- Spaces a clear window off the back of a steel door, forming a pocket for the circuit list of a breaker panel.
- Datum: the middle of the window's lower edge.
- Window: PVC film, 150 wide x 280 mm tall, with 3 mm corner radii. It must be held along its sides and foot.
- Card: 127 x 280 x 0.5 mm. It slides in from above, and its top must stand 10 mm above the window for fingers to grip.
- Door: flat, painted steel, with no holes to spare here. Latch parts begin 107 mm to the left and a hinge 119 mm to the right.
- Load: only the card's weight, and the jolt of the door shutting.
- Indoors; 3,000 a year.

The card needs a slot that is open at the top and closed on the other three sides, so the border is a flat U. It is cut from 1 mm PVC sheet, twice the card's thickness, so the card slides freely between door and window.

The outline follows the window, 150 x 280 mm. Each side strip is 10 mm wide, which leaves 130 mm between them and 1.5 mm beside the card on either hand. The foot is also 10 mm high. The card stands on it, and so its top shows 10 mm above the window.

PVC heat seals to the PVC film, and an adhesive back holds the border to the paint without holes in the door. The 10 mm strips give both joints their width.

A steel-rule die cuts the whole outline in one stroke. All corners are rounded to 3 mm, which matches the window at the foot.

The part in build123d (millimetres):

```python
"""Sleeve border."""

from build123d import *

SLEEVE_W = 150
SLEEVE_H = 280
SLEEVE_R = 3
BORDER = 10
BORDER_T = 1


def span(size, middle=0):
    return middle - size / 2, middle + size / 2


def patch(xs, ys, radius=0):
    """A rectangle between two x and two y."""
    with BuildSketch() as sketch:
        with Locations((xs[0], ys[0])):
            Rectangle(xs[1] - xs[0], ys[1] - ys[0], align=Align.MIN)
        if radius:
            fillet(sketch.vertices(), radius)
    return sketch.sketch


with BuildPart() as border:
    with BuildSketch() as outline:
        add(patch(span(SLEEVE_W), (0, SLEEVE_H)))
        add(patch(span(SLEEVE_W - 2 * BORDER), (BORDER, SLEEVE_H)), mode=Mode.SUBTRACT)
        fillet(outline.vertices(), SLEEVE_R)
    extrude(amount=-BORDER_T)

result = border.part
```
